- Job: gives the middle of a removable side hatch something to screw to, 102 mm above its lower edge.
- Hatch skirt: upright 2 mm steel sheet. One M5 x 8 button screw comes through it from outside, midway between the two straps described next and 180 mm above the floor.
- Two upright straps lie behind the skirt, 40 mm wide, 5 mm thick and 175 mm between centres. Their lower ends are 165 mm above the floor. The skirt must lie flat on straps and rail alike.
- Loads are light: knocks from boots and crates against the skirt.
- Spray and washing water reach it.
- Two per machine, 120 a year.

The screw needs a thread where there is only air between two straps, so I bridge them with a flat bar, laser-cut from S235. The clear gap is 175 - 40 = 135 mm, and the bar is cut to that length and welded in at both ends. It then also ties the straps' free lower ends together.

It is 5 mm thick like the straps, so the skirt lies on one plane. After the skirt's 2 mm the screw has 6 mm left, which fills a full 5 mm of M5 thread.

The height is 30 mm, centred on the screw. That brings the lower edge to 165 mm, level with the straps' ends, and leaves 12.5 mm of steel above and below the thread. The hole is tapped after welding.

CAD program (build123d, mm):

```python
"""Hatch rail. The origin is on the screw's axis, 180 above the floor, at the bar's inner face; +x points out to the skirt, z up."""

from build123d import *

HATCH_FRONT = 141
HATCH_REAR = 342
BOW_YS, BOW_W, BOW_T, BOW_END = (HATCH_FRONT + 13, HATCH_REAR - 13), 40, 5, 165
HATCH_SCREW_Z = 180


def holes(plane, points, d, depth=10):
    """Holes at points of a plane, depth to either side of it."""
    with Locations(*[plane.location * Pos(*p) for p in points]):
        Hole(d / 2, depth)


with BuildPart() as part:
    with BuildSketch(Plane.YZ):
        Rectangle(BOW_YS[1] - BOW_YS[0] - BOW_W, 2 * (HATCH_SCREW_Z - BOW_END))
    extrude(amount=BOW_T)
    holes(Plane.YZ, [(0, 0)], 5)

result = part.part
```
